Design the left edge member of a laboratory robot's welded base, which also carries the left column of the robot's tower. The base is 670 mm deep, and front and rear members meet this one at its corners. The column is an aluminium plate 12 mm thick and 170 mm deep that stands on the member's top, flush with the rear of the base. It has three M5 threads in its lower edge, 35, 95 and 150 mm from the rear end and 7.5 mm in from the base's outer face. Their cap screws have 8.5 mm heads and must not show from the side. The robot's arm tips the column forward with about 15 N m about the column's front edge. The member's top is 50 mm above the bench, and tools can reach it from below before the feet are loaded. We build 300 robots a year.

The screws must be hidden, yet pull the column down from below. A box tube does this: the screw heads sit inside, under the top wall.

The tube is S235, 15 x 45 x 1.5 mm, sawn with a 45° mitre at each end for welding to the front and rear members. Three 5.5 mm holes in the top wall take the M5 screws. Under each is a 9.5 mm hole in the bottom wall, through which the 8.5 mm head and its key go in. The holes lie on the tube's centre line, 7.5 mm from the outer face.

If the rear screw alone held the 15 N m, at 135 mm from the column's front edge, it would pull 111 N. Spread over the 33 mm² under its head, that is only 3.4 MPa, but the top wall also bends between the side walls, which are 12 mm apart. Take a strip of it 12 mm wide, less the 5.5 mm hole, that rests freely on them: 111 N x 12 mm / 4 = 333 N mm, on a section modulus of 6.5 x 1.5² / 6 = 2.44 mm³, gives 137 MPa. S235 yields at 235 MPa, so 1.5 mm needs no reinforcing plate.

The model, in CadQuery:

```python
"""Left rail, about its middle: its rear end is at -x, its outer face looks toward -y and its top toward +z. It is drawn as the right rail, then mirrored."""

import cadquery as cq

CLEAR = {2: 2.4, 2.5: 2.9, 3: 3.4, 4: 4.5, 5: 5.5, 8: 9}
BASE_D = 670
RAIL_W, RAIL_H, RAIL_WALL, TUBE_R = 15, 45, 1.5, 2
COLUMN_SCREWS = [(185, 0), (240, 0), (300, 0)]


def box_tube(length, w, h, wall):
    outer = cq.Workplane("XY").box(length, w, h).edges("|X").fillet(TUBE_R)
    inner = cq.Workplane("XY").box(length, w - 2 * wall, h - 2 * wall)
    if TUBE_R > wall:
        inner = inner.edges("|X").fillet(TUBE_R - wall)
    return outer.cut(inner)


def base_rail(length):
    """Mitred tube along x; its outer face looks toward -y."""
    end, side = length / 2, RAIL_W / 2
    mitre = (
        cq.Workplane("XY")
        .polyline([(-end, -side), (end, -side), (end - RAIL_W, side), (RAIL_W - end, side)])
        .close()
        .extrude(RAIL_H / 2, both=True)
    )
    return box_tube(length, RAIL_W, RAIL_H, RAIL_WALL).intersect(mitre)


def make_right_rail():
    screws = (
        cq.Workplane("XY", origin=(0, 0, RAIL_H / 2))
        .pushPoints(COLUMN_SCREWS)
        .circle(CLEAR[5] / 2)
        .extrude(-RAIL_WALL)
    )
    # the column screws go in through these
    access = (
        cq.Workplane("XY", origin=(0, 0, -RAIL_H / 2))
        .pushPoints(COLUMN_SCREWS)
        .circle(9.5 / 2)
        .extrude(RAIL_WALL)
    )
    return base_rail(BASE_D).cut(screws).cut(access)


part = make_right_rail()

result = part.mirror("YZ")
```
